The lower body of a mower's petrol tank lies lengthwise on the deck, in a space 160 mm wide beside the engine, and has to hold at least 1.8 litres over a length of 350 mm. End caps will be made to suit it. A box 76 mm wide is welded on top, from 34 to 342 mm behind the front end, and holds the rest of the fuel. The filler neck, 42 mm in bore, enters the box 76 mm from the front end. An 8 mm pickup tube comes down through the box at 175 mm and ends near the bottom. Fuel must pass freely between box and body on slopes up to 45° in any direction, and the engine shakes it all. Five hundred a year are planned.

Round tube needs no long seam and resists shaking well, so the body is sawn from 89 mm steel tube with a 2 mm wall. Its 85 mm bore holds 2.0 litres over 350 mm. At 89 mm it is wider than the box, whose sides therefore land on the tube's flanks, where they can be welded.

Three 50 mm ports are milled through the top wall only, at 76, 175 and 306 mm from the front end. The first lies under the filler neck, so petrol falls straight in. The second lets the pickup tube through. The third is near the rear end, so that with the nose up or down, fuel passes at one end while air passes at the other. Separate ports leave bridges of 49 and 81 mm, which keep the tube round where one long slot would open it.

It is powder coated once the tank is welded and leak tested.

The model, in CadQuery:

```python
"""Tank tube. Along y from its front end."""

import cadquery as cq

TANK_D = 89
TANK_WALL = 2
TANK_FRONT = -408
TANK_L = 350
HOOD_YS = (-374, -66)
TANK_PORT = 50
NECK_Y = -332
PICKUP_Y = TANK_FRONT + TANK_L / 2

PORT_YS = (NECK_Y, PICKUP_Y, HOOD_YS[1] - 36)

tube = (
    cq.Workplane("XZ")
    .circle(TANK_D / 2)
    .circle(TANK_D / 2 - TANK_WALL)
    .extrude(-TANK_L)
)
ports = (
    cq.Workplane("XY")
    .pushPoints([(0, y - TANK_FRONT) for y in PORT_YS])
    .circle(TANK_PORT / 2)
    .extrude(TANK_D)
)

result = tube.cut(ports)  # under the hood
```
